Inside a robot's base, a small circuit board has to be held behind the main motor, where it can be reached from the rear.

Measured from the base's upright axis, x to the rear, y across:
- Fixing: the underside of a motor plate that ends at x = 102, with M4 threads at x = 50 and 68, y = ±48.
- The motor hangs from that plate: 80 mm square, centred at x = 59.7.
- The board is 48 × 70 mm, the 48 along x, with holes on 40 × 62. It stands on 15 mm posts with M3 studs, above the level of the fixing face, so it must lie clear behind the plate.
- A cable bracket hangs below one side of the board on two M3 screws, 12 mm apart.
- The base's rear wall is at x = 188 inside, and wires bend in front of it.
- The part goes in through a rear opening 128 mm wide.

Loads are the board and a tied cable bundle, shaken by the robot's motion. 400 a year.

The fixing points lie beside the motor and the board behind it, so the shelf is a flat fork: two arms run past the motor and join in a deck at the rear. It is laser cut from 3 mm mild steel, tapped in a jig and zinc plated. No bend is needed.

The outline is 120 × 108 mm, from x = 42 to 162. It passes the 128 mm opening with 10 mm each side and leaves 26 mm to the rear wall for the wires. The cutout is open at the front, 84 mm wide and 60.7 mm deep, to x = 102.7. It clears the motor by 3 mm along x and 2 mm across and leaves arms 12 mm wide.

The board is centred at x = 137. Its edge is then at 113, 11 mm behind the motor plate. Four M3 threads take the posts, and two more at y = 30.5 the cable bracket; 3 mm of steel gives each six turns. The deck has a 30 × 50 mm window under the board.

The model, in CadQuery:

```python
"""Board shelf. z = 0 is the face against the motor plate, and z runs down; x = 0 is the base's upright axis."""

import math
import cadquery as cq

CLEARANCE = {3: 3.4, 4: 4.5, 5: 5.5, 6: 6.6}
MOTOR_FRAME = {"J1": 80}
PULLEY_40, PULLEY_32 = (5, 40), (5, 32)  # pitch, teeth
BELT = {"J1": (300, PULLEY_40, PULLEY_32)}  # length, wheel, pinion
BRACKET_HOLES = 12
SHELF, SHELF_T, SHELF_WINDOW = (120, 108, 5, 102), 3, (30, 50, 6)
BOARD_HOLES = (40, 62)
BOARD_X = 137


def grid(dx, dy, x=0, y=0):
    return [(x + a * dx / 2, y + b * dy / 2) for a, b in ((1, 1), (-1, 1), (-1, -1), (1, -1))]


def pitch_r(pulley):
    pitch, teeth = pulley
    return pitch * teeth / 2 / math.pi


def centres(belt):
    length, wheel, pinion = belt
    straight = length - math.pi * (pitch_r(wheel) + pitch_r(pinion))
    return round((straight + math.sqrt(straight ** 2 - 8 * (pitch_r(wheel) - pitch_r(pinion)) ** 2)) / 4, 1)


SHELF_SCREWS = grid(18, 96, 59)
BASE_BRACKETS = {"Inlet": (BOARD_X, -30.5)}


def oblong(w, h, r, x=0, y=0):
    return cq.Workplane("XY").center(x, y).rect(w, h).extrude(SHELF_T).edges("|Z").fillet(r)


BOARD_POSTS = grid(*BOARD_HOLES, BOARD_X)


def under_bracket(name):
    x, y = BASE_BRACKETS[name]
    return [(x + off, -y) for off in (BRACKET_HOLES / 2, -BRACKET_HOLES / 2)]


def shelf_plate():
    """The battery board's shelf, whose two arms pass the J1 motor."""
    frame = MOTOR_FRAME["J1"]
    return (
        oblong(*SHELF)
        .cut(oblong(frame + 6, frame + 4, 8, centres(BELT["J1"])))
        .cut(oblong(*SHELF_WINDOW, BOARD_X))
    )


shelf = (
    shelf_plate()
    .copyWorkplane(cq.Workplane("XY", origin=(0, 0, SHELF_T)))
    .pushPoints(SHELF_SCREWS)
    .hole(CLEARANCE[4])
    # board posts and cable bracket: M3 threads right through
    .pushPoints(BOARD_POSTS + under_bracket("Inlet"))
    .hole(3)
)

result = shelf
```
